The carriage of a stacker crane climbs on two steel guide rails, and this wall of the mast holds them. Each piece is 2,265 mm high; two stand end to end in a mast, 80 a year. From the mast's centreline, each rail covers 98 to 200 mm. Its bolt holes for M16 lie at 124 mm, the first 189 mm above the foot and then every 377.5 mm. A roller can pull the rail off the wall with 14 kN, acting at 188 mm. A joining lug 170 mm wide sits between the rails at one end. The side walls behind have their outer faces at 141 mm and are 6.35 mm thick. The carriage's side plates pass at 203 mm, and its safety gear, which reaches round the rails, at 160 mm. Bending loads the wall with 120 kN along its length. The rails must line up after the mast is welded.

The rail levers on its inner edge: 14 kN x 90 mm / 26 mm puts about 50 kN on the nearest bolt. An M16 of class 8.8 takes that. The bolt line runs within 11 mm of the side wall, but the rail's inner edge presses back on this plate with about 35 kN, so the plate bends: 14 kN x 50 mm, from the roller to the middle of the side wall, is 0.7 kN m. Over 200 mm of the plate's height, about half the bolts' pitch, that makes 130 N/mm², which S355 carries.

The mast is closed, so nuts can't be fitted. Twelve M16 threads are cut in the plate itself, and 12.7 mm gives them about 0.8 of a diameter. Welding pulls a long box out of line, so the holes are drilled and tapped only afterwards, in one line.

The 120 kN gives 35 N/mm² across a pair of holes. The blank is laser-cut S355, 300 mm wide, which leaves a 9 mm ledge outside each side wall for the weld and clears the passing safety gear by 10 mm. It must not be made wider.

The part in CadQuery (millimetres):

```python
"""Middle front plate."""

import cadquery as cq


def grid(us, vs):
    return [(u, v) for u in us for v in vs]


T13 = 12.7
T25 = 25.4
CHASSIS_TOP = 435
MAST_W = 300
MAST_Z = (CHASSIS_TOP + 2 * T25, 5420, 9950, 12610)  # foot, splices, top
COURSES = (2, 2, 1)
GUIDE_BOLTS = 6
GUIDE_BOLT_Y = 124
COURSE_L = [(high - low) / count for low, high, count in zip(MAST_Z, MAST_Z[1:], COURSES)]


def guide_bolts(section, courses=1):
    return [COURSE_L[section] * (k + 0.5) / GUIDE_BOLTS for k in range(GUIDE_BOLTS * courses)]


section = 1

wall = (
    cq.Workplane("XY")
    .box(MAST_W, COURSE_L[section], T13, centered=(True, False, False))
    .pushPoints(grid((GUIDE_BOLT_Y, -GUIDE_BOLT_Y), guide_bolts(section)))
    .circle(16 / 2)
    .cutThruAll()
)

result = wall
```
